- Guides the two jaw racks of a plate gripper. One per machine, 60 machines a year.
- Datum: pinion axis, on the underside of the lid that closes the body from above.
- Racks: steel bars 8 x 8 mm along x, centred on y ±9.5, their tops level with the lid's underside. One leaves at each end.
- Pinion: 13 mm across its teeth, reaching 12.5 mm below the datum.
- The lid has M3 threads at (±38, 0), to be reached from below.
- Closed, the jaws come to 52 mm from the axis at either end.
- Below, vial tops pass 16 mm under the datum.
- Each jaw carries 3 N, up to 140 mm to the side of its rack, and squeezes with up to 21 N.

The jaws hang far to the side, so their racks need long, close guides. The body is 100 mm long, which stays 2 mm clear of the closed jaws at each end. Each rack runs in a slot 8.08 mm wide and deep. That play still lets a finger drop about 0.08 / 8 x 140 = 1.4 mm, which I accept for a free-running slide.

The height is 14 mm, so vials pass 2 mm below. It leaves 5.9 mm of metal under the racks and 3.5 mm outside them. A 14.5 mm pocket for the pinion opens into both slots and keeps a 1.2 mm floor, which shuts out drips.

Milling from aluminium 6061-T6 cuts both slots and the pocket from the top in one clamping, so they stay parallel. Two M3 screws, countersunk from below, pass through the rib between the slots.

CAD program (build123d, mm):

```python
"""Gripper body."""

from build123d import *

UP = (0, 0, 1)
DOWN = (0, 0, -1)
LOW, CUT = (Align.CENTER, Align.CENTER, Align.MIN), Mode.SUBTRACT
CLEAR = {2: 2.4, 3: 3.4, 4: 4.5, 5: 5.5, 6: 6.6}  # clearance holes; a tapped hole has the screw's size


def level(z, places, x=0, y=0):
    return [(x + u, y + v, z) for u, v in places]


WORLD = Location()
GRIP_GEAR = (0.5, 24)
BODY_Y = 130
BODY_L = 100
BODY_W = 34
BODY_H = 14
RACK_SIDE = 8
GRIP_PITCH_R = GRIP_GEAR[0] * GRIP_GEAR[1] / 2
RACK_Y, RACK_SLOT, PINION_ROOM = GRIP_PITCH_R - GRIP_GEAR[0] + RACK_SIDE / 2, RACK_SIDE + 0.08, 14.5
BODY_SCREWS = [(-38, BODY_Y), (38, BODY_Y)]


def spots(frame, points, way=UP):
    return [frame * Plane(p, z_dir=way).location for p in points]


def block(x0, x1, y0, y1, z0, z1, mode=Mode.ADD):
    with Locations((x0, y0, z0)):
        Box(x1 - x0, y1 - y0, z1 - z0, align=Align.MIN, mode=mode)


def studs(points, d, height, way=UP, mode=Mode.ADD):
    with Locations(*spots(WORLD, points, way)):
        Cylinder(d / 2, height, align=LOW, mode=mode)


def holes(points, d, depth, way=UP):
    studs(points, d, depth, -Vector(way), CUT)


def countersinks(points, screw, depth, way=UP, below=0):
    holes(points, CLEAR[screw], depth, way)
    with Locations(*spots(WORLD, points, -Vector(way))):
        Cone(1.12 * screw + below + 0.05, 0.05, 1.12 * screw + below, align=LOW, mode=CUT)


with BuildPart() as part:
    block(-BODY_L / 2, BODY_L / 2, -BODY_W / 2, BODY_W / 2, -BODY_H, 0)
    for y in (-RACK_Y, RACK_Y):
        block(-BODY_L, BODY_L, y - RACK_SLOT / 2, y + RACK_SLOT / 2, -RACK_SLOT, 0, CUT)
    holes([(0, 0, 0)], PINION_ROOM, BODY_H - 1.2)
    countersinks(level(-BODY_H, BODY_SCREWS, 0, -BODY_Y), 3, BODY_H, DOWN)

result = part.part
```
